Round the foot of a driverless vehicle runs a slot for its safety scanners, between a ledge above and a guard plate below. Thin cover sheets close the slot's back, and these posts hold them.

- The ledge's underside and the guard's top are 130 apart, and both are steel plate.
- A cover sheet is 2 thick and 126 high, and weighs 2 to 3 kg on two or three posts.
- Each post takes two M6 x 12 screws from the front, 35 above and 35 below mid-height.
- The post also helps to hang the guard plate from the ledge.
- Sheets come off for service; the back of a post cannot be reached.
- 192 a year, all alike.

At 192 a year the post should need no more than a saw and a drill. It is a 130 mm length of 30 mm square bar in S235, which fills the gap between ledge and guard and is welded to both.

Square bar gives a flat face for the sheet whichever side is turned forward, and 30 mm of width leaves room for fillets at both ends, which hang the guard. They run along the post's two sides only: the sheet ends 2 mm from ledge and guard, and a bead across the front would hold it off the post. The two M6 holes go right through, 35 mm either side of the middle. A through hole is easier to tap than a blind one and lets chips and paint out. The screw reaches 10 mm past the 2 mm sheet, more than its own diameter, so no nut is needed behind.

The part in CadQuery (millimetres):

```python
"""Web post. y is up, from mid-height; z runs from the front face, where the sheet lies, to the back."""

import cadquery as cq

GUARD_Z = 25
GUARD_T = 15
LOW_Z = 170
SLOT_Z = GUARD_Z + GUARD_T
SLOT_H = LOW_Z - SLOT_Z
BLIND_ROWS = (-35, 35)
WEB_POST = 30


def make_web_post():
    return (
        cq.Workplane("XY")
        .rect(WEB_POST, SLOT_H)
        .extrude(WEB_POST)
        .pushPoints([(0, y) for y in BLIND_ROWS])
        .circle(6 / 2)
        .cutBlind(WEB_POST)
    )


result = make_web_post()
```
